The cover closes the paper bay of a portable printer and carries its rubber feed roller. From the hinge axis and the paper's middle, in mm: a 2 mm pin passes through a fixed knuckle reaching 42.2 to each side; the top face is 13 up; the housing's opening is 96.5 wide, centred 1 to the right, and ends 63.6 ahead. The roller's holder is screwed on 39.4 ahead and 4 up, 44.2 to each side. The roller's axis is 53.4 ahead and 5 up, its 5 mm bushes must be kept in slots open upward at 40.3 to 41.7 each side, and its gear, 12.3 across, turns 46.1 to 48.6 to the right. The holder also carries a paper sensor, whose lead of three 0.5 mm wires runs back to the hinge along the cover's right side. A 50 mm paper roll turns 28.4 ahead and 17 below. Open at 75 degrees or more, the cover must stop on the knuckle's rear face, 0.8 behind the pin, and bear 20 N at its free edge. Yearly: 50,000.

It is a shell with a pin at one end and a roller at the other, handled at every roll change. I mould it in PC-ABS with a 1.8 skin and side skirts; two slides form the skirts and pin holes.

At 95.4 wide it leaves about 0.5 a side in the opening. Behind the pin the skin runs down as a tail, whose edge meets the knuckle's rear face at 84 degrees. That contact is only 4.4 from the pin, so 20 N at the edge becomes 20 x 63 / 4.4 = 286 N. The pin bears this and the 20 N itself, 306 N in all, or 153 N at each ear. The ears are 5.4 across, and the narrower is 2.75 wide: 153 / (3.4 x 2.75) = 16 MPa.

Two bosses take the holder's screws. A lug each side reaches down to the top of the bush and closes its slot. The underside is hollowed 0.7 clear of the gear. Fifteen ribs, 0.9 high, give grip above the roller, where the hand presses the cover shut.

CAD program (CadQuery, mm):

```python
"""Cover, drawn shut: x runs to the right, y ahead and z up. The hinge axis lies at y = -28.4, z = 47, the paper's middle at x = -1."""

import math
import cadquery as cq

SIDES = (-1, 1)
RIB_DRAFT = 0.6
THIN = 1.8
BOSS_D = 4.6
PILOT_D = 1.76
FACE = 60
TOP = 61
LEDGE = (44, 46)
PAPER_X = -1
HINGE = (-28.4, 47)
PIN_D = 2
KNUCKLE_HALF = 42.2
COVER_HALF, SKIRT_HALF, COVER_EDGE, WING_X, WING_END = 47.7, 46.2, 27, 42.8, 34.5
COVER_OUT = [(-32.9, 47.3), (-32.75, 53.3, 6.5), (12, FACE, 60), (WING_END, FACE)]  # side view
COVER_IN = [(-31.1, 47.7), (-31, 51.75, 4.7), (12.1, FACE - THIN, 58), (WING_END, FACE - THIN)]
COVER_RIBS, COVER_RIB_PITCH, COVER_RIB_H, INNER_RIBS = 15, 5.2, 0.9, (8.5, 27)
LUG, EAR_Z, EAR_X, EAR_Y = (40.3, 41.7), (49, 51), 44.2, 11
LEAD_RIB = (41.8, 43)
PLATEN = (25, 52)
BUSH_D = 5
MODULE = 0.5
SHIFT = 0.3
PLATEN_TEETH = 22
GEAR_X = 44.5


def about(x):
    return -x, x


def span(middle, size):
    return middle - size / 2, middle + size / 2


def outline(points):
    """A sketch through the points, with the corners rounded that have a radius."""
    corners = [p[:2] for p in points]
    sketch = cq.Sketch().polygon(corners + corners[:1])
    for p in points:
        if len(p) > 2:
            corner = cq.selectors.NearestToPointSelector((p[0], p[1], 0))
            sketch = sketch.vertices(corner).fillet(p[2]).reset()
    return sketch


def pad(x, y, z, draft=0):
    """Extrudes a rectangle from z[0] to z[1], narrowing on the way."""
    return (
        cq.Workplane("XY", origin=(sum(x) / 2, sum(y) / 2, z[0]))
        .rect(abs(x[1] - x[0]), abs(y[1] - y[0]))
        .extrude(z[1] - z[0], taper=draft)
    )


def across(points, x):
    """Extrudes a side view from x[0] to x[1]."""
    return cq.Workplane("YZ", origin=(x[0], 0, 0)).placeSketch(outline(points)).extrude(x[1] - x[0])


def rod(at, x, d):
    return cq.Workplane("YZ", origin=(min(x), *at)).circle(d / 2).extrude(abs(x[1] - x[0]))


y, z = HINGE
skin = COVER_OUT + COVER_IN[::-1]
plan = [(SKIRT_HALF, -40), (SKIRT_HALF, -20), (COVER_HALF, -18), (COVER_HALF, WING_END, 1), (WING_X, WING_END, 1), (WING_X, COVER_EDGE, 0.6)]

walls = pad(LEAD_RIB, (y + 2, 4), (FACE, 50), RIB_DRAFT)  # the sensor's lead is pressed in between this rib and the skirt
for s in SIDES:
    walls = walls.union(pad((s * (SKIRT_HALF - THIN), s * 50), (-40, 6), (FACE, LEDGE[1] + 0.4), RIB_DRAFT))
    walls = walls.union(pad((PAPER_X + s * (KNUCKLE_HALF + 0.1), s * 50), (-40, y + 2.85), (FACE, z), RIB_DRAFT))
walls = walls.intersect(
    across([(a + 0.5, b - 0.5, *r) for a, b, *r in COVER_OUT] + [(WING_END, 40), (-32, 40)], about(SKIRT_HALF))
)

cover = (
    across(skin, about(60))
    .union(pad(about(60), (COVER_EDGE - 4, WING_END), (FACE - 0.5, FACE + COVER_RIB_H)))
    .cut(pad(about(WING_X), (COVER_EDGE - 5, WING_END), (FACE, TOP + 1)))
    .intersect(
        cq.Workplane("XY", origin=(0, 0, 40))
        .placeSketch(outline(plan + [(-a, *b) for a, *b in plan[::-1]]))
        .extrude(TOP + 1 - 40)
    )
    .union(walls)
)
for k in range(COVER_RIBS):
    cover = cover.union(
        across(
            [(10, FACE - 0.8), (18, FACE + COVER_RIB_H, 10), (COVER_EDGE, FACE + COVER_RIB_H, 0.5), (COVER_EDGE, FACE - 0.8)],
            span((k - COVER_RIBS // 2) * COVER_RIB_PITCH, 1.2),
        )
    )

ears = [(PAPER_X + s * EAR_X, EAR_Y) for s in SIDES]
ear_h = FACE - 1 - EAR_Z[1]
for ear in ears:
    boss = cq.Solid.makeCone(
        BOSS_D / 2,
        BOSS_D / 2 - ear_h * math.tan(math.radians(RIB_DRAFT)),
        ear_h,
        cq.Vector(*ear, FACE - 1),
        cq.Vector(0, 0, -1),
    )
    cover = cover.union(cq.Workplane(obj=boss))
cover = cover.cut(
    cq.Workplane("XY", origin=(0, 0, EAR_Z[1])).pushPoints(ears).circle(PILOT_D / 2).extrude(FACE - 1.6 - EAR_Z[1])
)

for s in SIDES:
    cover = cover.union(rod(HINGE, (PAPER_X + s * (KNUCKLE_HALF + 0.25), s * SKIRT_HALF), 5.4))
    for u in INNER_RIBS:
        cover = cover.union(pad(span(PAPER_X + s * u, 1), (14, COVER_EDGE - 0.1), (FACE - 1, FACE - THIN - 0.6)))
    cover = cover.union(
        pad([PAPER_X + s * u for u in LUG], (PLATEN[0] - 2, COVER_EDGE - 0.1), (FACE - 1, PLATEN[1] + BUSH_D / 2), RIB_DRAFT)
    )  # shuts the bush's slot
cover = cover.cut(rod(HINGE, about(60), PIN_D + 0.05))
cover = cover.cut(rod(PLATEN, (GEAR_X, 60), MODULE * (PLATEN_TEETH + 2 + 2 * SHIFT) + 1.4))  # 0.7 clear of the platen gear

result = cover
```
